- Lets a steel bolt hold a plastic keel in a prosthetic foot without losing its tension.
- Datum: the keel's underside at the bolt.
- Keel: acetal, 26 mm thick, with a 16 mm through hole.
- Above the keel lies an aluminium plate with an 11 mm hole, and beyond it the bolt's thread.
- Bolt: M10 cap screw from below, head 16 mm across, tightened to 30 N m.
- Below the keel is a round well, 34 mm across, open downward.
- Toe load tries to lever the keel off the plate with about 2.2 kN at the bolt.
- Two a year; inside a shoe.

At 30 N m an M10 bolt pulls about 15 kN. Acetal would creep under that, so the force has to run through metal from the bolt's head to the plate.

The part is a flanged tube, turned from 7075-T6. The tube is 15.9 mm outside and 11 mm inside. Its 103 mm² carry 15 kN at 145 MPa.

It is 25.9 mm long above the flange, 0.1 mm less than the keel's thickness. The keel is nipped by that 0.1 mm and no more, then the tube meets the plate and takes the rest.

The flange is 30 mm across and 4 mm thick, and fits the well with 2 mm all round. It holds the keel up on about 500 mm², so the toe's 2.2 kN adds only 4.4 MPa to the plastic.

The model, in FreeCAD:

```python
"""Bolt sleeve. Its flange holds the keel on; its tube takes the foot bolt's preload, under which the keel would creep"""

import FreeCAD as App
import Part
from FreeCAD import Vector

THREADS = {5: (0.8, 4.2, 5.5), 6: (1, 5, 6.6), 8: (1.25, 6.8, 9), 10: (1.5, 8.5, 11)}
LEAD_IN = 0.5
BASE_BOTTOM = -30
ANCHOR_T = 12
FOOT_TOP = BASE_BOTTOM - ANCHOR_T
KEEL_BOTTOM = -68
LIMITER_D = 15.9
LIMITER_L = FOOT_TOP - KEEL_BOTTOM - 0.1
LIMITER_FLANGE_D = 30
LIMITER_FLANGE = 4


def turn(profile):
    """Revolves a half section in XZ through (r, z) about Z."""
    points = [Vector(r, 0, z) for r, z in profile]
    face = Part.Face(Part.makePolygon(points + points[:1]))
    return face.revolve(Vector(0, 0, 0), Vector(0, 0, 1), 360)


def limiter_profile():
    r = LIMITER_D / 2
    return [(r - LEAD_IN, LIMITER_L), (r, LIMITER_L - LEAD_IN), (r, 0), (LIMITER_FLANGE_D / 2, 0), (LIMITER_FLANGE_D / 2, -LIMITER_FLANGE)]


limiter = turn([(THREADS[10][2] / 2, LIMITER_L), *limiter_profile(), (THREADS[10][2] / 2, -LIMITER_FLANGE)])

result = limiter
Part.show(result)
```
